This part is the top end of a chain that hangs a kettle over a camp fire. It goes over a tripod's hook. For use on a pole, the chain's lower hook is threaded through it to make a noose.

- Support: round rod, 5 to 10 mm thick.
- It stays captive in the chain's first link, which is already welded shut. That link is 5 mm wire with an opening 28 × 11 mm, which also holds the next link's 5 mm wire.
- The lower hook must pass through it. The hook's largest section is 28 × 8 mm.
- Load: 150 N, pulled between support and link, with a factor of 1.5 against yield at 300 °C, taken as 65% of the cold yield.
- It must not bend before the lower hook does, at 410 N cold.
- Flame, smoke and rain; no coating that burns or melts.
- 3,000 a year.

The ring has to let a 28 × 8 mm section through, which is 29 mm corner to corner. A 41 mm bore leaves room to do this by hand.

The moment where the load bears is 150 × 23.25 / π = 1,110 N·mm. In 5.5 mm rod that is 68 MPa, or 75 MPa on the inside of the curve, so mild steel S235 yields near 470 N cold and 305 N at 300 °C. With 5 mm rod it would yield near 360 N, before the hook.

A hoop left open would carry the full 150 × 23.25 N·mm on one side and yield at the working load. So the rod is bent to an open hoop, threaded through the closed link, shut and butt welded. Trimming leaves a band 0.5 mm proud. The ring can turn, so the weld may come under the load and must be as sound as the rod. The finish is blackened, with no zinc or paint.

The model, in OpenSCAD:

```openscad
// Ring. A hoop of rod, butt welded at +X.

$fn = 96;

RING_ROD = 5.5;
RING_BORE = 41;
RING_BEAD = 0.5;
RING_R = (RING_BORE + RING_ROD) / 2;

module ring() {
    rotate_extrude($fn = 192)
        translate([RING_R, 0])
            circle(d = RING_ROD);
}

module bead() {
    translate([RING_R, 0, 0])
        sphere(r = RING_ROD / 2 + RING_BEAD);
}

union() {
    ring();
    bead();
}
```
